- Cover that clamps a valve's insert to its body and carries the air cylinder.
- Datum: underside, z = 0, up positive; angles from the side port.
- Below: a plate, 100 mm across, 5 thick, 38 mm bore, on a flange 5.5 mm thick. Six M5 x 16 cap screws reach the flange's threads on an 87 mm circle, −30° to 210° in 48° steps.
- A spring cup, 37.7 mm outside with a 25 mm hole, pushes up at z = −2 with up to 347 N.
- Above: a 58 mm square barrel seats at z = 12, with four M5 threads on a 46 mm square. A 27.92 mm nose reaches down to z = 0.
- A pilot valve hangs 0.5 mm above the top at 268° to 313°.
- A bellows below exchanges 61 cm³ of air a stroke with the room.
- Lifting force: 1.7 kN.
- Indoors; 2,000 yearly.

Two screw patterns meet here: one clamps down from above, the other pulls the barrel down from below. The lower heads are sunk clear of the plate, the upper ones so that 16 mm screws reach the flange. Counterbores of 9.5 x 6.2 mm do this and leave 5.8 mm under each head. An M5 x 16 screw then enters the flange by 16 − 5.8 − 5 = 5.2 mm, just short of its far side.

The screws leave a 120° gap in the rim, so the part must be stiff. I use 304, nearly three times as stiff as aluminium, at the full 12 mm. It is turned from a slug and then drilled.

A 28 mm bore centres the cylinder's nose. A 37.92 mm spigot, 2 mm long, centres the plate and takes the spring cup. A slot 6 mm wide and 2 mm deep runs through the spigot to the rim at 90°, between two screws, and lets the bellows breathe.

CAD program (FreeCAD, mm):

```python
"""Bonnet."""

import math

import FreeCAD as App
import Part
from FreeCAD import Vector

EDGE = 0.3  # usual edge break
SLIP = 0.08  # play of a locating spigot
RIM_D = 100
BONNET_T = 12
SEAM, BONNET_EDGE = 0.5, 1  # chamfers under and on top of the bonnet
BOLT_CIRCLE, BOLTS, BOLT_START, BOLT_ARC = 87, 6, -30, 240  # none under the pilot valve or in the vent
SCREW_CLEAR = 5.5
CBORE_D = 9.5
CBORE = 6.2
PLATE_BORE, BONNET_SPIGOT = 38, 2
VENT_W, VENT_DEPTH = 6, 2  # the bellows breathes under the bonnet
TIE_PITCH = 46
NOSE_D = 28

UP, DOWN = Vector(0, 0, 1), Vector(0, 0, -1)


def make_round(d, z0, z1):
    return Part.makeCylinder(d / 2, z1 - z0, Vector(0, 0, z0))


def rims(piece, *places):
    """The round edges at each (diameter, z)."""
    return [e for e in piece.Edges if isinstance(e.Curve, Part.Circle)
            and any(abs(2 * e.Curve.Radius - d) < 0.01
                    and (e.Curve.Center - Vector(0, 0, z)).Length < 0.01 for d, z in places)]


def bolt_circle():
    angles = [math.radians(BOLT_START + i * BOLT_ARC / (BOLTS - 1)) for i in range(BOLTS)]
    return [Vector(BOLT_CIRCLE / 2 * math.cos(a), BOLT_CIRCLE / 2 * math.sin(a), BONNET_T) for a in angles]


def tie_square():
    return [Vector(x, y, 0) for x in (-TIE_PITCH / 2, TIE_PITCH / 2) for y in (-TIE_PITCH / 2, TIE_PITCH / 2)]


def screw_hole(point, direction):
    """A counterbored hole through the bonnet."""
    hole = Part.makeCylinder(SCREW_CLEAR / 2, BONNET_T, point, direction)
    return hole.fuse(Part.makeCylinder(CBORE_D / 2, CBORE, point, direction))


bonnet = make_round(RIM_D, 0, BONNET_T).fuse(make_round(PLATE_BORE - SLIP, -BONNET_SPIGOT, 0))
bonnet = bonnet.cut(make_round(NOSE_D, -BONNET_SPIGOT - 1, BONNET_T + 1)).removeSplitter()
bonnet = bonnet.makeChamfer(SEAM, rims(bonnet, (RIM_D, 0), (NOSE_D, BONNET_T)))
bonnet = bonnet.makeChamfer(BONNET_EDGE, rims(bonnet, (RIM_D, BONNET_T)))

for p in bolt_circle():
    bonnet = bonnet.cut(screw_hole(p, DOWN))
    bonnet = bonnet.cut(Part.makeCone(CBORE_D / 2 + EDGE, CBORE_D / 2, EDGE, p, DOWN))
for p in tie_square():
    bonnet = bonnet.cut(screw_hole(p, UP))

vent = Part.makeBox(VENT_W, RIM_D, BONNET_T, Vector(-VENT_W / 2, 0, VENT_DEPTH - BONNET_T))
bonnet = bonnet.cut(vent)

result = bonnet.removeSplitter()
Part.show(result)
```
